- When a small robot arm is parked, its lower link must lie on something, so that the shoulder motors can be switched off. This part is that support, and it turns with the arm.
- Datum: waist axis and turntable top, x toward the elbow, mm.
- It stands on a 3 mm bracket foot, top at z = 3, over M4 threads at x = 30, y = ±20. The bracket's inner bend ends at x = 23.75, and screw heads on its upright reach x = 22.3.
- It carries a rubber pad 8 × 20 × 3, the 8 along the link. The pad's underside is centred at x = 50.6, z = 66.8 and rises outward at 15°.
- Load: 25 N square to the pad; shocks while the robot drives.
- 20 a year; drips.

A post with a sloping top could be milled, but one strip of 3 mm 5052 aluminium does it with two bends. It is laser-cut, bent, drilled after bending so that the holes sit true to the upright, and anodised black.

The foot starts at x = 24, just clear of the bracket's bend, so that it lies flat, and shares the bracket's two M4 screws. The upright stands at x = 41. The top leaf leans out at 15° and has about 12 mm of flat, enough for the 8 mm pad.

The foot is 54 mm wide to take screws 40 mm apart. Above it the strip narrows to 22 mm, just wider than the pad.

The narrow section starts at z = 30. There, 25 N gives about 470 N mm on 22 × 3²/6 = 33 mm³, or 14 MPa. That leaves ample room for shocks.

The model, in build123d:

```python
"""Shoulder rest."""

import math
from build123d import *

CLEAR = {2: 2.4, 2.5: 2.9, 3: 3.4, 4: 4.5, 5: 5.5}
BEND_R = {2: 2.5, 3: 4, 4: 5}  # inner radius for each thickness of aluminium sheet
PLATE_Z = 153
PLATE_T = 5
PLATE_TOP = PLATE_Z + PLATE_T
BEARING_W = 7
PEDESTAL_H = 52
PEDESTAL_SPIGOT = 3
BEARING_Z = (PLATE_TOP - PEDESTAL_SPIGOT, PLATE_TOP + PEDESTAL_H - BEARING_W)
SPINDLE_Z = 129
SPINDLE_COLLAR = 2
SPINDLE_FLANGE_T = 8
SPINDLE_SHOULDER = BEARING_Z[1] + BEARING_W - SPINDLE_Z
SPINDLE_FACE = SPINDLE_SHOULDER + SPINDLE_COLLAR + SPINDLE_FLANGE_T
TABLE_T = 8
TABLE_TOP = SPINDLE_Z + SPINDLE_FACE + TABLE_T
SHOULDER_Z = 302
LOWER_RANGE = (15, 150)
SHEET, FORK_T = 3, 4  # the arm's brackets and its two forks
CHEEK_H = 69
CHEEK_SCREWS = [(30, -20), (30, 20)]
REST_PAD, REST_W, REST_SEAT = (8, 20, 3), 22, 12
REST_FOOT = 24
REST_FOOT_W = 54
REST_X = 41
REST_WAIST = 10
SHOULDER_FORK, SHOULDER_FORK_W = 45, 34
UP = (0, 0, 1)
UNDER = (Align.CENTER, Align.CENTER, Align.MAX)


def at(x, y, z, out=UP):
    """A place on a face, with its z pointing out of the face."""
    return Location(Plane((x, y, z), x_dir=(0, 1, 0) if abs(out[0]) > 0.9 else (1, 0, 0), z_dir=out))


def places(points, z, out=UP, frame=Pos()):
    return [frame * at(x, y, z, out) for x, y in points]


def link_frame(point, angle):
    return Location(point, (0, -angle, 0))


SHOULDER_PARKED = link_frame((0, 0, SHOULDER_Z), LOWER_RANGE[0])
SHOULDER_SEAT = SHOULDER_PARKED * Pos(SHOULDER_FORK + FORK_T / 2, 0, -SHOULDER_FORK_W / 2 - REST_PAD[2])  # the pad lies under the web of the fork that begins the lower link


def bore(d, depth):
    Cylinder(d / 2, depth, align=UNDER, mode=Mode.SUBTRACT)


def bent_section(middle, t, radius=None):
    """Sheet of thickness t along its middle line, bent at this inner radius."""
    with BuildSketch() as section:
        with BuildLine():
            FilletPolyline(*middle, radius=(radius or BEND_R[t]) + t / 2)
        trace(line_width=t)
    return section.sketch


foot = 1.5 * SHEET
tip = (Pos(0, 0, -TABLE_TOP) * SHOULDER_SEAT * Pos(REST_SEAT / 2, 0, -SHEET / 2)).position
knee = tip.Z - (tip.X - REST_X) * math.tan(math.radians(LOWER_RANGE[0]))
section = bent_section([(REST_FOOT, foot), (REST_X, foot), (REST_X, knee), (tip.X, tip.Z)], SHEET)
half = [(REST_FOOT_W / 2, 0), (REST_FOOT_W / 2, SHEET + REST_WAIST), (REST_W / 2, 3 * REST_WAIST), (REST_W / 2, 2 * CHEEK_H)]
with BuildPart() as rest:  # it stands on the bracket's foot
    with BuildSketch(Plane.XZ):
        add(section)
    extrude(amount=REST_FOOT_W, both=True)
    with BuildSketch(Plane.YZ) as side:
        Polygon(*half, *[(-y, z) for y, z in half[::-1]], align=None)
        fillet([v for v in side.vertices() if 0 < v.Y < CHEEK_H], 3)
    extrude(amount=2 * REST_X, mode=Mode.INTERSECT)
    with Locations(*places(CHEEK_SCREWS, 2 * SHEET)):
        bore(CLEAR[4], SHEET)

result = rest.part
```
